This link joins the first two joints of a robot arm. Datum: the point where their axes cross; x runs down the first axis, y along the second.

First joint: a flange 92 mm across with its face at x = 198.5, a 62 mm pilot 3.5 mm high, and a 5 mm dowel at radius 38.5. No driver reaches it. Two clamp halves, 131 mm outside, x = 184 to 208, grip the flange together with a 9 mm rim on your link. The rubber band that seals this joint laps 1.5 mm onto your link, on a seat 131 mm across.

Second joint: a drive that enters from the -y side, its end level with y = -25. Its case is 122 mm across and 56 mm deep to the mounting lip, with a 104 mm pilot and twelve M4 screws and a 4 mm dowel on a 114 mm circle. Its motor and an 82 mm circuit board reach y = 112; the board must stay accessible, under a domed cover whose barbs catch 6 mm below its seat. Beyond y = -26 the next link, radius 64, turns ±120° from pointing along -x; about 80 mm out from the y axis its neck comes back past that plane.

Load: 220 N m about y. Ten a year.

The drive fills most of this link, so it has to be a shell. Milled from solid it would start as an 18 kg block, and no cutter could follow the inside. Sand casting in A356 round one core gives a 4 mm wall for the price of a pattern.

A barrel 132 mm across surrounds the drive and keeps 4 mm of wall beside it. An inner ledge, 8 mm thick, takes the twelve screws. The barrel's far end is cut off at y = 114, with a 96 mm opening through which the board can be reached.

From the barrel a neck swings back onto the first axis and ends 134 mm wide, clear of the next link. At its narrowest, 92 mm, 220 N m makes about 8 MPa. It ends in a rim 92 mm across and 9 mm thick, with a groove behind it for the clamp halves.

Only the three mating faces are milled, so one set-up each is enough.

The part in build123d (millimetres):

```python
"""Shoulder link."""

import math
from collections import namedtuple
from functools import cache
from build123d import *

class Sizes:
    """A set of named sizes."""

    def __init__(self, **sizes):
        self.__dict__.update(sizes)


PITCH = {2.5: 0.45, 3: 0.5, 4: 0.7, 5: 0.8, 6: 1, 8: 1.25, 10: 1.5, 12: 1, 20: 1.5, 22: 1}
CLEAR = {2.5: 2.9, 3: 3.4, 4: 4.5, 5: 5.5, 6: 6.6, 8: 9, 10: 11}
SUNK_HEAD = 2.24  # ISO 10642, in diameters
LEAD_IN = 0.5
DOWN = (0, 0, -1)
WALL, STOCK, JOINT_GAP, BAND_T = 4, 2, 1, 1.5
COLLAR_LAP = 1.5
LEDGE_T = 8
WEB = 6
COVER_RIM = 8
CATCH_DEPTH = 6
MODULE_TURN = -30
DOWEL_ANGLE = 15
TUBE_FLOAT = 0.5
RETAINER_T = 1.5
RING_Z, HEAD_GAP, READ_HEAD = -8, 0.5, (5.5, 7, 2.5)  # the encoder rings' face, from the brake's end
CLAMP_LAP = 2.5


class Drive(Sizes):
    """A joint module along Z: 0 is the end face of the link that houses it, and the output is toward +Z.
    kin is the size whose bearings, seals, brake, encoders and board it shares, and whose sizes it has unless others are given."""

    def __init__(self, kin=None, **sizes):
        super().__init__(**{**(vars(kin) if kin else {}), **sizes})
        self.kin = kin or self
        self.bore, self.outside, self.width, self.race = self.bearing
        self.seat = self.bore - 1
        self.gear_z = -self.gap - self.gear_l
        self.plate_z = self.gear_z - self.sensor_t
        self.lip_z = self.plate_z - self.plate_t
        self.ledge_z = self.lip_z - self.lip_t
        self.front_z = self.plate_z - 1 - self.width
        self.stator_z = self.front_z - RETAINER_T - 3 - self.stator_l
        self.rear_z = self.stator_z - 3
        self.back_z = self.rear_z - self.back_t
        self.brake_z = self.back_z - self.brake_l
        self.end_z = self.brake_z - 1 + TUBE_FLOAT
        self.ring_z = self.brake_z + RING_Z
        self.board_z = self.ring_z - HEAD_GAP - READ_HEAD[2]
        self.post_l = round(self.back_z - 3 - self.board_z)
        self.leg, flange_rim, link_rim = self.clamp
        self.face_z = JOINT_GAP + self.leg + flange_rim  # where a roll joint's flange and link meet
        self.rim_z = self.face_z + link_rim
        self.band = self.rim_z + self.leg + 1 - JOINT_GAP


LARGE = Drive(size=25, watts=400, amps=10, fuse=15, gear_d=110, gear_l=30, gap=5, ring_d=86, cup_d=63, spigot_d=58, hub_pcd=40, hub_l=10, mount_pcd=102, mounts=6, mount=4, mount_l=55, case_l=45,
              out_pcd=77, out=5, out_l=16, dowel_l=16, flange_d=92, flange_t=14, roll_l=20, neck_bore=62, clamp=(5.5, 4, 9), clamp_d=131, sensor_t=6, plate_t=4, lip_t=6.5,
              pilot_d=92, motor_d=83, stator_d=76, stator_l=28, rotor_d=50, code=6805, bearing=(25, 37, 7, 28.8), shaft_bore=19, nose_seal=(22, 28, 4), hub_seal=(25, 32, 4),
              tube_d=17, tube_bearing=(6703, 23), back_t=10, brake_d=58, brake_l=14, brake_nm=2, brake_w=10, wave_t=0.6, post_pcd=70, lead_r=33, lead_d=2, lead_hole=6,
              board_d=82, opening=96, rated=87, peak=150, speed=120, grams=(780, 330, 70, 110, 150, 520, 170, 260, 40))
HEAVY = Drive(LARGE, size=32, gear_d=122, gear_l=34, ring_d=100, cup_d=81, spigot_d=74, hub_pcd=56, hub_l=10, mount_pcd=114, mounts=12, mount_l=60, case_l=50,
              out_pcd=91, out=6, flange_d=106, sensor_t=6.5, pilot_d=104, motor_d=97, stator_d=90, stator_l=30, rotor_d=60, opening=104, rated=130, peak=220,
              grams=(1100, 380, 130, 210, 210, 780, 270))
SHOULDER_LINK = Sizes(odd=True, held=HEAVY, driven=LARGE, r=66, split=-25, straight=78, top=138, full=0.78, seam=114, blend=30, end=208, band=LARGE.band,
                      rows=[(20, -17, 82, 92), (60, -18, 82, 92), (80, -22, 81, 95), (97, -34, 78, 100), (117, -51, 74, 110), (137, -62, 70, 123), (157, -67, 68, 132), (180, -67, 67, 134), (214, -67, 67, 134)])
Bore = namedtuple("Bore", "at along d depth kind sink", defaults=("plain", 0))  # kind: plain, tap or ream; sink: the countersink's diameter


def polar(r, angle, z=0):
    return (r * math.cos(math.radians(angle)), r * math.sin(math.radians(angle)), z)


def circle_of(pcd, count, first, z=0):
    return [polar(pcd / 2, first + 360 * k / count, z) for k in range(count)]


def facing(at, way):
    """A place whose Z points along way."""
    return Plane(origin=tuple(at), z_dir=tuple(way)).location


def turned(section, axis=Axis.Z):
    """The solid of a half section [(radius, height), ...] about Z."""
    with BuildPart() as part:
        with BuildSketch(Plane.XZ):
            Polygon(*section, align=None)
        revolve(axis=axis)
    return part.part.solid()


def ring(d_in, d_out, z0, z1):
    return turned([(d_in / 2, z0), (d_out / 2, z0), (d_out / 2, z1), (d_in / 2, z1)])


def drill_depth(hole):
    return hole.depth + (2 * PITCH[hole.d] if hole.kind == "tap" else 0.5 if hole.kind == "ream" else 0)


def drill_d(hole):
    return round(hole.d - PITCH[hole.d] + 0.01, 1) if hole.kind == "tap" else hole.d - 0.2 if hole.kind == "ream" else hole.d


@cache
def hole_shape(hole):
    r, core, deep = hole.d / 2, drill_d(hole) / 2, drill_depth(hole)
    mouth = [(hole.sink / 2, 0), (r, r - hole.sink / 2)] if hole.sink else [(r, 0)]
    pilot = [(core, -hole.depth), (core, -deep)] if core < r else []
    return turned([(0, 0), *mouth, (r, -hole.depth), *pilot, (0, -deep - 0.6 * core)])


def drilled(holes):
    """The room that these holes take, each with its drill's point."""
    return [facing(h.at, -Vector(h.along)) * hole_shape(h._replace(at=0, along=0)) for h in holes]


def tapped(points, d, depth, along=DOWN):
    return [Bore(p, along, d, depth, "tap") for p in points]


def through(points, d, depth, along=DOWN, sunk=False):
    return [Bore(p, along, CLEAR[d], depth, "plain", SUNK_HEAD * d if sunk else 0) for p in points]


def mount_points(j, z):
    return circle_of(j.mount_pcd, j.mounts, 180 / j.mounts, z)


def clocking_hole(j, z, depth):
    """For the dowel that clocks a module in its link."""
    return [Bore((j.mount_pcd / 2, 0, z), DOWN, j.mount, depth, "ream")]


def output_dowel(j, z, depth, sign=1):
    """For the dowel that clocks a link on its flange; sign is -1 as seen from the link."""
    return [Bore(polar(j.out_pcd / 2, sign * DOWEL_ANGLE, z), DOWN, j.out, depth, "ream")]


def even(rows, step=12):
    """Rows at even steps, on curves that pass through the given ones and never overshoot them."""
    gaps = [b[0] - a[0] for a, b in zip(rows, rows[1:])]
    rates = [[(v - u) / h for u, v in zip(a, b)] for a, b, h in zip(rows, rows[1:], gaps)]
    slopes = [rates[0], *([2 * p * q / (p + q) if p * q > 0 else 0 for p, q in zip(a, b)] for a, b in zip(rates, rates[1:])), rates[-1]]
    count, out = round(sum(gaps) / step), []
    for i in range(count + 1):
        s, k = i * sum(gaps) / count, 0
        while k < len(gaps) - 1 and s > gaps[k]:
            s, k = s - gaps[k], k + 1
        t, h = s / gaps[k], gaps[k]
        out.append([(1 + 2 * t) * (1 - t) ** 2 * a + t * (1 - t) ** 2 * h * p + t * t * (3 - 2 * t) * b + t * t * (t - 1) * h * q for a, b, p, q in zip(rows[k], rows[k + 1], slopes[k], slopes[k + 1])])
    return out


def neck_sections(rows, wall=0):
    """Oval sections across X through rows (x, y0, y1, width), or those of the room inside a wall."""
    rows, sections = even(rows), []
    for k, (x, y0, y1, width) in enumerate(rows):
        a, b = rows[max(k - 1, 0)], rows[min(k + 1, len(rows) - 1)]
        low, high, side = (wall * math.hypot(1, (b[i] - a[i]) / (b[0] - a[0]) / share) for i, share in ((1, 1), (2, 1), (3, 2)))
        y0, y1, half = y0 + low, y1 - high, width / 2 - side
        points = [Vector(x, (y0 + y1) / 2 - (y1 - y0) / 2 * math.cos(i * math.pi / 8), half * math.sin(i * math.pi / 8)) for i in range(16)]
        sections.append(Face(Wire(Edge.make_spline(points, periodic=True, parameters=list(range(17))))))
    return sections


def barrel(k, start, wall=0):
    r, top = k.r - wall, k.top - wall
    with BuildPart() as part:
        with BuildSketch():
            with BuildLine():
                Polyline((0, top), (0, start), (-r, start), (-r, k.straight))
                Bezier((-r, k.straight), (-r, top), (0, top), weights=[1, k.full, 1])
            make_face()
        revolve(axis=Axis.Y)
    return part.part.solid()


def tube_r(k):
    return k.rows[-1][2]


def link_faces(k):
    """The machined faces of a link, each with Z out of the metal: where it houses a drive, where a drive turns it, and where its cover sits."""
    split, end = Plane((0, k.split, 0), (1, 0, 0), (0, -1, 0)), Plane((k.end, 0, 0), (0, 1, 0), (1, 0, 0))
    return {"housing": split if k.odd else end, "output": end if k.odd else split, "cover": Plane((0, k.seam, 0), (1, 0, 0), (0, 1, 0))}


def covered(k):
    """The size whose board, or whose flange screws, a link's cover lets a hand reach."""
    return k.held.kin if k.odd else k.driven


def opening(k):
    return covered(k).opening


def band_seat(k):
    return k.driven.clamp_d / 2 if k.odd else k.r - BAND_T


Cut = namedtuple("Cut", "name r_in r_out top bottom")  # a ring of metal that is milled from a face


def housing_cuts(j, reach):
    return [Cut("end face", 0, reach, 2 * STOCK, 0), Cut("drive seat", 0, j.gear_d / 2 + 0.5, 0, j.ledge_z), Cut("pilot", 0, j.pilot_d / 2, j.ledge_z, j.ledge_z - LEDGE_T - 1)]


def output_cuts(k):
    """A roll joint's link ends in a rim for the clamp; a pitch joint's takes its flange into a bore."""
    j, reach = k.driven, band_seat(k) + 6.5
    if not k.odd:
        return [Cut("end face", 0, reach, 2 * STOCK, 0), Cut("band seat", band_seat(k), reach, 0, -k.band), Cut("pilot", 0, j.flange_d / 2, 0, JOINT_GAP - j.flange_t)]
    face, r = JOINT_GAP - j.face_z, j.flange_d / 2
    return [Cut("end face", 0, reach, 2 * STOCK, face), Cut("clamp room", r, reach, face, -k.band), Cut("clamp groove", r - CLAMP_LAP, r + 1, JOINT_GAP - j.rim_z, -k.band),
            Cut("band seat", band_seat(k), reach, -k.band, -k.band - COLLAR_LAP), Cut("pilot", 0, j.neck_bore / 2, face, -j.flange_t)]


def link_cuts(k):
    j = k.driven
    cuts = {"housing": housing_cuts(k.held, k.r + 12 if k.odd else tube_r(k) + 6), "output": output_cuts(k),
            "cover": [Cut("cover face", 0, k.r + 2, 2 * STOCK, 0), Cut("opening", 0, opening(k) / 2, 0, -COVER_RIM - 1), Cut("catch groove", 0, opening(k) / 2 + 1.5, -CATCH_DEPTH, -COVER_RIM - 1)]}
    if not k.odd:
        seats = k.split - JOINT_GAP + j.flange_t + WEB - k.seam
        cuts["cover"].append(Cut("screw seats", 0, j.out_pcd / 2 + j.out + 0.2, seats + STOCK + 1, seats))
    return cuts


def milled(cut):
    """The room that a cut leaves; a pilot gets its lead-in."""
    mouth = [(cut.r_out, cut.top - LEAD_IN), (cut.r_out + LEAD_IN, cut.top)] if cut.name == "pilot" else [(cut.r_out, cut.top)]
    return turned([(cut.r_in, cut.top), (cut.r_in, cut.bottom), (cut.r_out, cut.bottom), *mouth])


def placed(plane, holes):
    return [h._replace(at=tuple(plane.from_local_coords(h.at)), along=tuple(plane.from_local_coords(h.along) - plane.origin)) for h in holes]


def ledge_holes(j, face):
    holes = tapped(mount_points(j, j.ledge_z), j.mount, LEDGE_T + 3) + clocking_hole(j, j.ledge_z, LEDGE_T + 1)
    return placed(Plane(face.location * Rot(0, 0, MODULE_TURN)), holes)


def link_holes(k):
    j, faces = k.driven, link_faces(k)
    if k.odd:
        driven = output_dowel(j, JOINT_GAP - j.face_z, j.dowel_l - j.face_z + 1, -1)
    else:
        driven = through(circle_of(j.out_pcd, 6, 30, JOINT_GAP - j.flange_t), j.out, WEB + 1) + output_dowel(j, JOINT_GAP - j.flange_t, WEB + 1, -1)
    return ledge_holes(k.held, faces["housing"]) + placed(faces["output"], driven)


def relief(k, z):
    """The room that the next link sweeps, from z over the pitch joint's face; its wall has draft both ways from the parting."""
    reach = link_cuts(k)["housing"][0].r_out
    with BuildPart() as room:
        for side in (-1, 0, 1):
            wall = reach + 4 * abs(side)
            with BuildSketch(Plane((0, k.split, side * reach), (1, 0, 0), DOWN)):
                Polygon((-reach, z), (wall + 0.65 * (z - 2 * STOCK), z), (wall + 0.65 * 46, 2 * STOCK + 46), (-reach, 2 * STOCK + 46), align=None)
        loft(ruled=True)
    return room.part


@cache
def link_skin(k):
    """Barrel and neck, blended, and longer than the link at each machined face."""
    with BuildPart() as skin:
        add(barrel(k, k.split - 45))
        loft(neck_sections(k.rows))
        fillet([e for e in skin.edges().filter_by(GeomType.BSPLINE) if 1 < e.center().X < k.r + 1 and e.length > 3], k.blend)
        if k.odd:
            add(relief(k, 2 * STOCK), mode=Mode.SUBTRACT)
        else:
            add(link_faces(k)["output"] * ring(0, 2 * link_cuts(k)["output"][0].r_out, 2 * STOCK, 50), mode=Mode.SUBTRACT)
    return skin.part.solid()


def ledge(j, outside):
    return ring(j.pilot_d - 2 * STOCK, 2 * outside, j.ledge_z - LEDGE_T, j.ledge_z + STOCK)


def web_hole(k):
    return k.driven.neck_bore / 2 - STOCK if k.odd else k.driven.out_pcd / 2 - 8


@cache
def link_room(k):
    """The hollow of a link as cast: an even wall, with a ledge for the drive, a ring for the output flange and a rim for the cover."""
    j, faces, floor = k.driven, link_faces(k), JOINT_GAP - k.driven.flange_t
    back, bore = floor - WEB - STOCK, j.flange_d / 2 - STOCK
    with BuildPart() as room:
        add(barrel(k, k.split - 6, WALL))
        loft(neck_sections(k.rows, WALL + 0.2))
        add(faces["housing"] * ledge(k.held, k.r - 1.5 if k.odd else tube_r(k) + 2), mode=Mode.SUBTRACT)
        if k.odd:
            add(faces["output"] * ring(2 * web_hole(k), 2 * tube_r(k), -k.band - WEB, 8), mode=Mode.SUBTRACT)
        else:
            add(faces["output"] * turned([(bore, 8), (k.r - 1.5, 8), (k.r - 1.5, back), (web_hole(k), back), (web_hole(k), floor + STOCK), (bore, floor + STOCK)]), mode=Mode.SUBTRACT)
        add(faces["cover"] * ring(0, 2 * k.r - 2, -COVER_RIM, 40), mode=Mode.SUBTRACT)
        add(faces["cover"] * ring(0, opening(k) - 2 * STOCK, -COVER_RIM - 2, 6))
    return room.part.solid()


@cache
def make_link(k):
    faces = link_faces(k)
    with BuildPart() as link:
        add(link_skin(k))
        split(bisect_by=faces["cover"], keep=Keep.BOTTOM)
        split(bisect_by=faces["output" if k.odd else "housing"], keep=Keep.BOTTOM)
        add(link_room(k), mode=Mode.SUBTRACT)
        for face, cuts in link_cuts(k).items():
            for cut in cuts:
                add(faces[face] * milled(cut), mode=Mode.SUBTRACT)
        add(drilled(link_holes(k)), mode=Mode.SUBTRACT)
    return link.part


result = make_link(SHOULDER_LINK)
```
